Two such arms, side by side, form the inner half of a scissor that lifts pallets.

Datum: the lower pivot, with lengths along the arm.
- Lower pivot: a 15 mm trunnion in a bush of 17 mm outside.
- Middle, at 192.5 mm: a 15 mm pin, directly in the arm without a bush.
- Upper pivot, at 385 mm: a 12 mm pin in a bush of 14 mm outside.
- An M6 screw at 337 mm holds a 16 mm tie rod between the two arms.
- Folded nearly flat, the arm has a floor 16 mm under its lower pivot's axis and a plate 12 mm over its upper one.
- The outer arm runs 2 mm away, on the side from which the tie screw enters. At assembly it is lowered past that screw.
- Load: 9.4 kN along the arm, and up to 1.2 kN across its upper end.
- Quantity: 2,400 a year.

The folded scissor fixes both ends. A lower eye of 15 mm radius clears the floor by 1 mm, and an upper eye of 11 mm radius clears the plate by 1 mm. The middle is free to grow, and that is where bending peaks, so its eye has 20 mm radius and the edges taper from it both ways.

At that eye, 1.2 kN on 192.5 mm gives 231 N m, or about 91 MPa across the bored section in 10 mm plate. The thrust adds 38 MPa. S355 carries the sum of about 130 MPa more than twice over.

A flat outline suits the laser at this quantity. The eyes are then reamed in a jig, since their spacing decides whether a fork rises level: 17 and 14 mm for the bushes, 15 mm for the pin. Their mouths are chamfered for pressing in.

The tie's hole is countersunk, because a raised head would strike the outer arm as that is lowered past it at assembly: even a button head stands 3.3 mm high, and the gap is 2 mm. In work the two don't meet; with the scissor folded, a raised head would clear the outer arm's edge by 10 mm.

CAD program (FreeCAD, mm):

```python
"""Inner arm."""

import math

import FreeCAD as App
import Part
from FreeCAD import Vector

LEAD_IN = 0.5
CLEAR = {3: 3.4, 4: 4.5, 5: 5.5, 6: 6.6, 8: 9}  # clearance holes
SUNK_HEAD = 2.24  # ISO 10642 head, in screw diameters
ARM_L = 385
ARM_T = 10
ARM_RADII = (15, 20, 11)
TIE_AT = 337
PIN_D = 15
TOP_PIN_D = 12
BUSH_WALL = 1


def both_ways(half):
    """An outline that is symmetric about y = 0, from its half."""
    return [Vector(x, y, 0) for x, y in [*half, *((x, -y) for x, y in reversed(half))]]


def countersink(x, m, depth):
    """The cutter for a countersunk hole that goes down from the arm's top."""
    hole = Part.makeCylinder(CLEAR[m] / 2, depth, Vector(x, 0, ARM_T - depth))
    sink = (SUNK_HEAD * m - CLEAR[m]) / 2
    head = Part.makeCone(CLEAR[m] / 2, SUNK_HEAD * m / 2, sink, Vector(x, 0, ARM_T - sink))
    return hole.fuse(head)


def lead_in(x, d):
    """The cutters that chamfer both mouths of a bore."""
    return [
        Part.makeCone(d / 2, d / 2 + LEAD_IN, LEAD_IN, Vector(x, 0, ARM_T - LEAD_IN)),
        Part.makeCone(d / 2 + LEAD_IN, d / 2, LEAD_IN, Vector(x, 0, 0)),
    ]


def scissor_arm(bores):
    """Lower eye at the origin; bores: of the lower, middle and upper eye."""
    eyes = list(zip((0, ARM_L / 2, ARM_L), ARM_RADII))
    half = []
    for (x0, r0), (x1, r1) in zip(eyes, eyes[1:]):
        lean = math.asin((r0 - r1) / (x1 - x0))
        half += [(x + r * math.sin(lean), -r * math.cos(lean)) for x, r in ((x0, r0), (x1, r1))]
    p = both_ways(half)

    (low_x, low_r), (mid_x, mid_r), (top_x, top_r) = eyes
    outline = Part.Wire([
        Part.LineSegment(p[0], p[1]).toShape(),
        Part.Arc(p[1], Vector(mid_x, -mid_r, 0), p[2]).toShape(),
        Part.LineSegment(p[2], p[3]).toShape(),
        Part.Arc(p[3], Vector(top_x + top_r, 0, 0), p[4]).toShape(),
        Part.LineSegment(p[4], p[5]).toShape(),
        Part.Arc(p[5], Vector(mid_x, mid_r, 0), p[6]).toShape(),
        Part.LineSegment(p[6], p[7]).toShape(),
        Part.Arc(p[7], Vector(low_x - low_r, 0, 0), p[0]).toShape(),
    ])
    arm = Part.Face(outline).extrude(Vector(0, 0, ARM_T))

    for (x, _), d in zip(eyes, bores):
        arm = arm.cut(Part.makeCylinder(d / 2, ARM_T, Vector(x, 0, 0)))
        if d > TOP_PIN_D:
            for cone in lead_in(x, d):
                arm = arm.cut(cone)
    return arm


arm = scissor_arm((PIN_D + 2 * BUSH_WALL, PIN_D, TOP_PIN_D + 2 * BUSH_WALL))
arm = arm.cut(countersink(TIE_AT, 6, ARM_T))

result = arm
Part.show(result)
```
